We need the block that joins a belt pulley to the end of a slide's rail. Datum: middle of the rail's base at its end face; x outward, then (across, up), in mm.

The pulley's axis lies level across at x = 26.25, height 22.5. It turns in two 28 x 8 bearings with outer faces at ±18.4; between them are 27 mm flanges. A separate cap closes the block from that axis outward, with M4 screws at (±16, 4), which run on into the rail, and (±16, 41), and 3 mm dowels at (-9, 4) and (9, 41).

The rail is 40 wide and 38.5 high, with M4 threads at (±5.5, 21) and (±16, 4) and dowels at (±14.5, 21), 5 proud. The 15 mm belt passes at heights 9.4 to 13.2 and 31.8 to 35.6. Bumper pegs, 4 x 5, enter at (±16, 41.5). Square nuts, 7 x 7 x 2.2, must reach the rail's side slots at height 12. A motor bracket needs M4 threads. Belt pull: up to 570 N toward the rail. 1,600 a year.

The belt presses the bearings toward the rail, so this half carries the 570 N. Between bearing seat and rail face there are 26.25 − 14 = 12.25 mm, and still over 6 mm of metal at the dowel holes.

The block is milled from 6061-T6 bar; 1,600 a year are few for a casting tool, and the seats need boring anyway. They are bored to 28 H7 together with the cap, and the two stay a pair. Outside each bearing a lip 1.5 mm thick with a 20 mm eye holds the outer ring. The bearing drops in from the open split.

The cavity of 29 mm clears the flanges by 1 mm all round. Two slots of 19 x 7 mm let the belt through. At 45 mm high, the block keeps 2.25 mm between the bearing seats and the 4.5 mm holes of the lower screws.

The inner screws' heads sit in 8 mm counterbores. Notches 6.5 mm long at the rail end let a square nut be tipped into the side slots. Two M4 threads in each side take the bracket.

CAD program (CadQuery, mm):

```python
"""Pulley housing. x runs from the rail's end to the split."""

import math
import cadquery as cq

PITCH = {2.5: 0.45, 3: 0.5, 4: 0.7, 5: 0.8}
ROOMY = {3: 3.6, 4: 4.5}  # ISO 273, coarse and medium: where an extruded face or port places the screw
DRILL_POINT = 140
LEAD_IN, MOUTH = 0.3, 0.4  # chamfers: where pieces go together, and at the eyes and the buyer's tapped holes
RAIL_W = 40
SIDE_SLOT_Z = 12
SLOT_DEEP = 6.3
PORT_Y = 5.5
PORT_Z = 21
DOWEL_D, DOWEL_L, DOWEL_Y, DOWEL_Z = 3, 10, 14.5, 21
DOWEL_BORE, DOWEL_SLIP = 5.5, 3.1  # depth of the holes, and their size in the housing
BLOCK_H = 45
BLOCK_EDGE = 1
HOUSING_L = 26.25  # sets the pulleys a whole number of half teeth apart
AXIS_Z = BLOCK_H / 2
FLUTE_W, FLUTE_DEEP, FLUTE_PITCH = 4, 0.6, 7.2
BOLT_Y, BOLT_INSET = 16, 4
BOLT_Z = (BOLT_INSET, BLOCK_H - BOLT_INSET)
BOLT_TAP = 11
EYE_D, EYE_LIP = 20, 1.5
SEAT_Y = RAIL_W / 2 - EYE_LIP
CAVITY_D = 29
WAY_W, WAY_H, WAY_Z = 19, 7, 11.5  # the belt's two ways, above and below the axis
SINK_D, SINK_X = 8, 5  # counterbores of the inner screws
FACE_HOLE_X = 14.5
FACE_HOLE_Z = 13.5
FACE_TAP = 7
NOTCH_L, NOTCH_H = 6.5, 7.8  # at the end of each side slot: a square nut is tipped in here, and slides on into the slot
NOTCH_R = 1.6
CAP_DOWEL_Y = 9  # two dowels across the split, on a diagonal
CAP_DOWELS = [(s * CAP_DOWEL_Y, z) for s, z in zip((-1, 1), BOLT_Z)]
CAP_DOWEL_OUT = 3.5
DOWEL_DRILL, REAMER_ROOM = DOWEL_D - 0.2, 0.5
PEG_D = 4
PEG_L = 5
PEG_Z = 41.5
BEARING_D = 28
BEARING_W = 8
SIDES = (-1, 1)


def tap_drill(d):
    return round(d - PITCH[d], 2)


def drill_depth(d, thread):
    """Full-diameter depth of the tap drill under a blind thread."""
    return round(thread + 1.7 * PITCH[d], 1)


def point(d):
    """Length of a drill's point."""
    return d / 2 / math.tan(math.radians(DRILL_POINT / 2))


def blind_hole(d, depth, drill=None, drilled=None, mouth=0):
    """A cutter for a hole from z = 0 down: d to depth, then what the smaller drill leaves, with its point."""
    drill, drilled = drill or d, drilled or depth
    steps = [(drill / 2, -drilled), (drill / 2, -depth)] if drill < d else []
    rim = [(d / 2, -mouth), (d / 2 + mouth, 0)] if mouth else [(d / 2, 0)]
    return (
        cq.Workplane("XZ")
        .polyline([(0, 0), (0, -drilled - point(drill)), *steps, (d / 2, -depth), *rim])
        .close()
        .revolve(360, (0, 0, 0), (0, 1, 0))
        .val()
    )


def tapped_hole(d, thread, mouth=0):
    return blind_hole(d, thread, tap_drill(d), drill_depth(d, thread), mouth)


def dowel_hole(d, depth):
    return blind_hole(d, depth, DOWEL_DRILL, depth + REAMER_ROOM, LEAD_IN)


def facing(origin, normal):
    """A place whose z is the normal."""
    return cq.Plane(origin, normal=normal).location


RAIL_PORTS = [(s * y, z) for y, z in ((PORT_Y, PORT_Z), (BOLT_Y, BOLT_INSET)) for s in SIDES]


def bearing_room():
    """What housing and cap enclose, about the y axis: the eyes, the pulley's cavity and two seats of 28 H7.
    The seats are bored in one pass with the two dowelled and screwed together, and these stay a pair."""
    half = [
        (0, RAIL_W / 2),
        (EYE_D / 2 + MOUTH, RAIL_W / 2),
        (EYE_D / 2, RAIL_W / 2 - MOUTH),
        (EYE_D / 2, SEAT_Y),
        (BEARING_D / 2, SEAT_Y),
        (BEARING_D / 2, SEAT_Y - BEARING_W),
        (CAVITY_D / 2, SEAT_Y - BEARING_W),
    ]
    return (
        cq.Workplane("XY")
        .polyline(half + [(r, -y) for r, y in reversed(half)])
        .close()
        .revolve(360, (0, 0, 0), (0, 1, 0))
    )


FLUTE_Y = (-FLUTE_PITCH, 0, FLUTE_PITCH)
HOUSING_FACE_HOLES = [(HOUSING_L - FACE_HOLE_X, AXIS_Z + s * FACE_HOLE_Z) for s in SIDES]

room, face_hole, bolt_hole = bearing_room(), tapped_hole(4, FACE_TAP, MOUTH), tapped_hole(4, BOLT_TAP)
dowel, cap_dowel, peg_hole = blind_hole(DOWEL_SLIP, DOWEL_BORE), dowel_hole(DOWEL_D, DOWEL_L - CAP_DOWEL_OUT), blind_hole(PEG_D, PEG_L + 1)

flutes = (
    cq.Workplane("YZ")
    .pushPoints([(y, BLOCK_H) for y in FLUTE_Y])
    .rect(FLUTE_W, 2 * FLUTE_DEEP)
    .extrude(HOUSING_L)
)
ways = (
    cq.Workplane("YZ")
    .pushPoints([(0, AXIS_Z + s * WAY_Z) for s in SIDES])
    .slot2D(WAY_W, WAY_H)
    .extrude(HOUSING_L)
)
ports = cq.Workplane("YZ").pushPoints(RAIL_PORTS).circle(ROOMY[4] / 2).extrude(HOUSING_L)
sinks = (
    cq.Workplane("YZ")
    .workplane(offset=SINK_X)
    .pushPoints(RAIL_PORTS[:2])
    .circle(SINK_D / 2)
    .extrude(HOUSING_L)
)
notch = cq.Workplane("XY").box(2 * NOTCH_L, 2 * SLOT_DEEP, NOTCH_H).edges("|Y").fillet(NOTCH_R)

housing = (
    cq.Workplane("XY")
    .box(HOUSING_L, RAIL_W, BLOCK_H, centered=(False, True, False))
    .edges("|X")
    .chamfer(BLOCK_EDGE)
    .faces(">X")
    .edges()
    .chamfer(LEAD_IN)  # the seam
    .cut(flutes)
    .cut(room.translate((HOUSING_L, 0, AXIS_Z)))
    .cut(ways)
    .cut(ports)
    .cut(sinks)
)
for y, z in CAP_DOWELS:
    housing = housing.cut(cap_dowel.moved(facing((HOUSING_L, y, z), (1, 0, 0))))
for s in SIDES:
    housing = housing.cut(notch.translate((0, s * RAIL_W / 2, SIDE_SLOT_Z)))
    for x, z in HOUSING_FACE_HOLES:
        housing = housing.cut(face_hole.moved(facing((x, s * RAIL_W / 2, z), (0, s, 0))))
    housing = (
        housing.cut(bolt_hole.moved(facing((HOUSING_L, s * BOLT_Y, BOLT_Z[1]), (1, 0, 0))))
        .cut(dowel.moved(facing((0, s * DOWEL_Y, DOWEL_Z), (-1, 0, 0))))
        .cut(peg_hole.moved(facing((0, s * BOLT_Y, PEG_Z), (-1, 0, 0))))
    )

result = housing
```
